A vertical spindle runs at up to 240 rpm in sealed angular contact bearings. Below the lower one a lock nut clamps the inner ring, and a V-belt runs just beneath. We need a ring between nut and bearing that keeps grease off the belt and belt dust out of the bearing.

Datum is the bearing's lower face. The bearing is 30 × 62 × 16, and its inner ring's face is 40 across. The journal is 30.01. The housing's bore of 62.01 stands still and runs on 4 mm below the datum. The nut is 12 high with a pressing face of 40, and the belt pulley's hub begins 16 below the datum, so the ring has at most 4 mm of height. The nut's whole clamping force, which holds the bearings at their preload, passes through it. 120 a year.

The ring has two jobs: to pass the clamping force squarely and to close an annular gap without touching it. I turn it from C45 and grind both faces parallel, because a wedge here would tilt the inner ring and show as run-out. It is 3 thick, which leaves 1 mm between nut and pulley.

The upper face has a raised land 40 across, the size of the inner ring's face. Outside it the ring drops by 0.5, so it cannot rub on the bearing's seal or on the standing outer ring. The outside is 61.4, which leaves 0.3 all round in the 62.01 bore: narrow enough to hold back grease and dust, with no rubbing lip to wear. The 30.08 bore slides over the journal with 0.07 to spare. The finish is black oxide, which adds almost nothing to the ground faces.

CAD program (OpenSCAD, mm):

```openscad
// Grease ring. z = 0 is its face on the nut; the bearing's lower face, the datum, is at z = 3.

$fn = 192;

JOURNAL_D = 30;
QUILL_SEAT = 62.01;  // 62 H6: the outer rings slide
GREASE_RING_T = 3;
GREASE_GAP = 0.3;  // the ring runs so near the bore
PRELOAD_FACE = 40;  // diameter of the pressing face

bore = JOURNAL_D / 2 + 0.04;
land = PRELOAD_FACE / 2;
r = QUILL_SEAT / 2 - GREASE_GAP;

// Half section: (radius, height)
rotate_extrude()
    polygon([
        [bore, 0],
        [r, 0],
        [r, GREASE_RING_T - 0.5],
        [land + 0.5, GREASE_RING_T - 0.5],
        [land, GREASE_RING_T],
        [bore, GREASE_RING_T]
    ]);
```
